Along each side of a robot's base runs a blue light that shows from a distance that it is working. This part is the glowing outer face of one side. The datum is the middle of the base; x points to the side, y along it.

- The base is 470 x 580 mm in plan with 65 mm corners. The light's face lies 2 mm inside that outline.
- It stands on a flat ring, to which it can be bonded. A cover's edge lies 44 mm above the ring.
- Dark corner pieces adjoin both ends. They stop 50 degrees round each corner from the end face, about centres at x 170, y ±225.
- An LED strip 440 mm long and 8 mm high stands on the ring, its outer side at x = 224.
- Wiped daily with disinfectant. 200 a year.

The face is a long strip with a part-bend at each end, which suits sheet. I laser-cut blue acrylic 3 mm thick and bend it hot over a form. A moulding tool over half a metre long would not pay for 200 pieces.

Laser cutting and bending leave stresses in acrylic, and disinfectant would soon craze it there, above all one with alcohol. So each strip is annealed on its form after bending, at 80 °C for about three hours, and cooled slowly before it is bonded. Alcohol can still craze it in time, so the robot's manual must call for a disinfectant without alcohol that suits acrylic.

The strip has 450 mm straight and then about 40 degrees of bend at each end, 63 mm radius outside and 60 inside. The blank is about 535 mm long. Its ends are cut radially and stop 0.3 degrees short of the dark pieces, a joint of 0.3 mm.

It is 43.5 mm high, which leaves half a millimetre under the cover so that the cover never presses on it. The inner face is 6 mm from the LED strip, so the two don't touch. The lower edge is bonded to the ring.

The part in OpenSCAD (millimetres):

```openscad
// Side light band. x and y start at the middle of the base, z at the floor; the ring's top is at z = 251.

$fn = 360;

BASE_X = 235; // half width
BASE_Y = 290; // half length
BASE_R = 65;  // corner
CORNER = [BASE_X - BASE_R, BASE_R - BASE_Y]; // centre of the front right corner
BAND_IN = 2;
BAND_T = 3;
BAND_GAP = 0.5;
RING_Z = 241;
RING_T = 10;
DARK_TO = 50;
TOP_Z = 295;

// The base seen from above.
module outline(inset = 0) {
    offset(r = BASE_R - inset)
        square([2 * (BASE_X - BASE_R), 2 * (BASE_Y - BASE_R)], center = true);
}

// A point seen from a front right corner's centre, so many degrees from straight ahead.
function corner_point(turn, reach = 2 * BASE_R, centre = CORNER) =
    centre + reach * [sin(turn), -cos(turn)];

// A length of hot-bent band: what of the whole hoop lies within the corners.
module band(z0, z1, corners) {
    translate([0, 0, z0])
        linear_extrude(height = z1 - z0)
            intersection() {
                difference() {
                    outline(BAND_IN);
                    outline(BAND_IN + BAND_T);
                }
                polygon(corners);
            }
}

LIGHT_Z = [RING_Z + RING_T, TOP_Z - BAND_GAP];

module side_light() {
    p = corner_point(DARK_TO + 0.3);
    band(LIGHT_Z[0], LIGHT_Z[1],
         [CORNER, p, [p[0], -p[1]], [CORNER[0], -CORNER[1]]]);
}

side_light();
```
